This is the outer body of a C14 mains plug: shroud, grip and cord anchor. Measure from the centre of the front face, rearward, earth up.

A connector's nose enters its recess, which is 24.25 × 16.3 mm at half depth and 17 mm deep, with 4.7 mm bevels on the top corners. The outside enters an outlet's groove, nominal 27.5 × 19.5 mm, with bevels to match.

It encloses a stiff plate with three pins. The plate's front, 20 × 12 mm, lies flush in the recess floor; its rim, 22.5 × 14.5 mm, lies from 18.25 to 19.5 mm. Ribs, crimps and cores follow, all within ±10 mm sideways and ±7 mm in height. The ribs end at 34 mm. A PVC-jacketed cord, 6.5 mm across, starts at 32.5 mm on the axis.

Hands pull the plug with 50 N. The cord must stand 60 N with under 2 mm of slip, and must not kink. The body may reach back to 67 mm. It gets warm, up to 70 °C at the pins. Yearly need: 1,000,000.

I mould the body in PVC over the wired plate. Hot PVC bonds to the cord's PVC jacket, so one shot makes shroud, grip and anchor.

The shroud is 27.3 × 19.3 mm at its root and tapers by 0.5° toward the face, which leaves a 1.2 mm wall at the mouth. The root clears the outlet's groove by 0.1 mm on each side. A root of 27.8 × 19.8 mm would leave a thicker wall, but it is 0.3 mm too big each way, and the shroud would bind from 3 mm behind the face. PVC also closes in front of the plate's rim and locks it. One side core forms the recess and holds the pins.

The grip is a plain block, 25.5 × 17 mm, ending at 37 mm. It tapers by 1° from the middle plane, where the mould parts.

A round tail runs on to 57 mm, narrowing from 15 to 12.5 mm. Three pairs of slots, above and below, leave a 3 mm spine, so it bends more easily than the grip. The slots widen outward to release from the steel. Ahead of them, 12 mm of jacket is bonded all round: 60 / (π × 6.5 × 12) = 0.24 MPa. The slip is still to be tested.

The part in CadQuery (millimetres):

```python
"""C14 body."""

from math import cos, radians, sin, tan
import cadquery as cq

DRAFT = 1
CORE_DRAFT = 0.5
SLOT_DRAFT = 2
PIN_PITCH, EARTH_OFFSET = 14, 4
POLES = [(-PIN_PITCH / 2, -EARTH_OFFSET / 2), (0, EARTH_OFFSET / 2), (PIN_PITCH / 2, -EARTH_OFFSET / 2)]
RECESS, RECESS_L = (24.4, 16.45, 3, 4.7), 17  # 24.25 x 16.3 half way down
JACKET_D = 6.5
CORE_D = 2.1
CONDUCTOR_D = 1.02
LAY_R, LAY_ANGLES = 1.4, (210, 90, -30)  # where each pole's core leaves the jacket
BARREL_L, BARE_GAP = 3.2, 0.5
C14_JACKET_Y = 32.5
C14_BOW = (0, 5.5)
SHROUD, SHROUD_L, SHROUD_STEP, STEP_ANGLE = (27.3, 19.3, 4.5, 5.6), 20.5, 1, 55  # its root clears the outlet's groove by 0.1 a side
BLOCK_W, BLOCK_H, BLOCK_R, BLOCK_END, BLOCK_EDGE = 25.5, 17, 3, 37, 1.5
C14_L, C14_TAIL_D = 57, (15, 12.5)
C14_SLOT_Y, C14_SLOT_PITCH, C14_SLOT_W, C14_SPINE = 49.5, 4, 1.8, 3
EDGE = 0.3
BARREL_D = 2.3
CRIMP_FLATS = 2
CARRIER_PAD, CARRIER_RIM, CARRIER_T = (20, 12, 2, 3.5), (22.5, 14.5, 2.5, 4), 2.5
DIVIDER_T, DIVIDER_H, DIVIDER_L = 1.2, 12, 6
SHELF_PITCH, SHELF_W, SHELF_T, SHELF_L = (13, 7.4), 6, 1.6, 14.5
CARRIER_END = RECESS_L + CARRIER_T
PIN_BARREL_Y = CARRIER_END + EDGE
FAN_Y = PIN_BARREL_Y + BARREL_L + BARE_GAP


def across(y, x=0, z=0):
    """The plane across an end at y; its normal points to the face."""
    return cq.Workplane("XZ", origin=(x, y, z))


def keyed(y, w, h, r, bevel):
    """The IEC 60320 outline: round corners below, bevels on the earth's side."""
    outline = (
        cq.Sketch()
        .rect(w, h)
        .vertices(">Y").chamfer(bevel).reset()
        .vertices("not <Y").fillet(r / 2).reset()
        .vertices("<Y").fillet(r).reset()
    )
    return across(y).placeSketch(outline)


def tail(start, end, diameters):
    """The cone of a strain relief, with a drafted, rounded end."""
    root, tip = (d / 2 for d in diameters)
    return (
        cq.Workplane("XY")
        .polyline([(0, start), (root, start), (tip, end - 0.5), (JACKET_D / 2, end), (0, end)])
        .close()
        .revolve(360, (0, 0, 0), (0, 1, 0))
        .edges("%CIRCLE").edges(">>Y[-2]").fillet(0.8)
    )


def lay(angle):
    return LAY_R * cos(radians(angle)), LAY_R * sin(radians(angle))


def s_bend(start, end):
    """Two like arcs that set a core over sideways."""
    middle = (start + end) * 0.5
    first = cq.Edge.makeTangentArc(start, cq.Vector(0, 1, 0), middle)
    return [first, cq.Edge.makeTangentArc(middle, first.tangentAt(1), end)]


def core(pole):
    """One core, bent from its pin to its place in the jacket (earth in a bow)."""
    (x, z), (lay_x, lay_z) = POLES[pole], lay(LAY_ANGLES[pole])
    fan, jacket = cq.Vector(x, FAN_Y, z), cq.Vector(lay_x, C14_JACKET_Y, lay_z)
    crest = cq.Vector(C14_BOW[0], (FAN_Y + C14_JACKET_Y) / 2, C14_BOW[1])
    bends = s_bend(fan, jacket) if x else s_bend(fan, crest) + s_bend(crest, jacket)
    path = cq.Wire.assembleEdges(bends)
    return across(FAN_Y, x, z).circle(CORE_D / 2).sweep(path, transition="transformed")


def cord_end():
    """The stripped end of the cord, as it lies in the mould."""
    jacket = across(C14_JACKET_Y).circle(JACKET_D / 2).extrude(-(C14_L + 20 - C14_JACKET_Y))
    conductors = [
        across(PIN_BARREL_Y, x, z).circle(CONDUCTOR_D / 2).extrude(-(FAN_Y - PIN_BARREL_Y)) for x, z in POLES
    ]
    return [jacket, *[core(pole) for pole in range(3)], *conductors]


def make_pin(x, z):
    """The back of a pin, behind the carrier: its neck and its hexagon crimp."""
    barrel = BARREL_D / 2
    neck = (
        cq.Workplane("XY", origin=(x, 0, z))
        .polyline([(0, CARRIER_END), (barrel + EDGE, CARRIER_END), (barrel, PIN_BARREL_Y), (0, PIN_BARREL_Y)])
        .close()
        .revolve(360, (0, 0, 0), (0, 1, 0))
    )
    crimp = across(PIN_BARREL_Y, x, z).polygon(6, CRIMP_FLATS / cos(radians(30))).extrude(-BARREL_L)
    return neck.union(crimp)


def rib(w, h, length):
    """A drafted, rounded rib on the back of the carrier."""
    outline = cq.Sketch().rect(w, h).vertices().fillet(0.5).reset()
    return across(CARRIER_END).placeSketch(outline).extrude(-length, taper=DRAFT)


def carrier_form():
    """Its pad is the floor of the recess; its rim lies behind a lip of PVC."""
    form = keyed(CARRIER_END, *CARRIER_RIM).extrude(CARRIER_T / 2, taper=DRAFT)
    form = form.union(keyed(CARRIER_END, *CARRIER_PAD).extrude(CARRIER_T, taper=DRAFT))
    divider = rib(DIVIDER_T, DIVIDER_H, DIVIDER_L)  # they keep stray strands from the next crimp
    shelf = rib(SHELF_W, SHELF_T, SHELF_L)  # shelves that lead the pins in, anchor it and keep the PVC from lying thick
    for side in (-1, 1):
        form = form.union(divider.translate((side * PIN_PITCH / 4, 0, 0)))
        for level in (-1, 1):
            x, z = side * SHELF_PITCH[0] / 2, -EARTH_OFFSET / 2 + level * SHELF_PITCH[1] / 2
            form = form.union(shelf.translate((x, 0, z)))
    return form


def c14_form():
    """The outside of the C14 body: grip block, shroud (IEC 60320 sheet E) with its C14 recess, and slotted tail."""
    block = (
        cq.Workplane("XY", origin=(0, BLOCK_END / 2, 0))
        .rect(BLOCK_W, BLOCK_END)
        .extrude(BLOCK_H / 2, taper=DRAFT)
        .faces(">Z").edges("|Y").fillet(BLOCK_R)
        .faces(">Y").edges("not <Z").fillet(BLOCK_EDGE)
        .mirror("XY", union=True)
        .cut(cq.Workplane("XY").box(2 * BLOCK_W, 2 * SHROUD_L, 2 * BLOCK_H))
    )
    shroud = keyed(SHROUD_L, *SHROUD).extrude(SHROUD_L, taper=CORE_DRAFT).faces("<Y").edges().fillet(0.5)
    step = keyed(SHROUD_L, *SHROUD).extrude(-SHROUD_STEP, taper=STEP_ANGLE)
    recess = keyed(0, *RECESS).extrude(-RECESS_L, taper=CORE_DRAFT)
    form = block.union(shroud).union(step).cut(recess).union(tail(BLOCK_END - 1, C14_L, C14_TAIL_D))

    depth = BLOCK_H / 2
    floor = C14_SLOT_W / 2
    mouth = floor + depth * tan(radians(SLOT_DRAFT))
    for i in (-1, 0, 1):
        slot = (
            cq.Workplane("YZ", origin=(0, C14_SLOT_Y + i * C14_SLOT_PITCH, C14_SPINE / 2))
            .polyline([(-floor, 0), (floor, 0), (mouth, depth), (-mouth, depth)])
            .close()
            .extrude(BLOCK_W / 2, both=True)
        )
        form = form.cut(slot).cut(slot.mirror("XY"))
    return form


def c14_insert():
    return [carrier_form(), *[make_pin(x, z) for x, z in POLES], *cord_end()]


body = c14_form()
for insert in c14_insert():
    body = body.cut(insert)

result = body
```
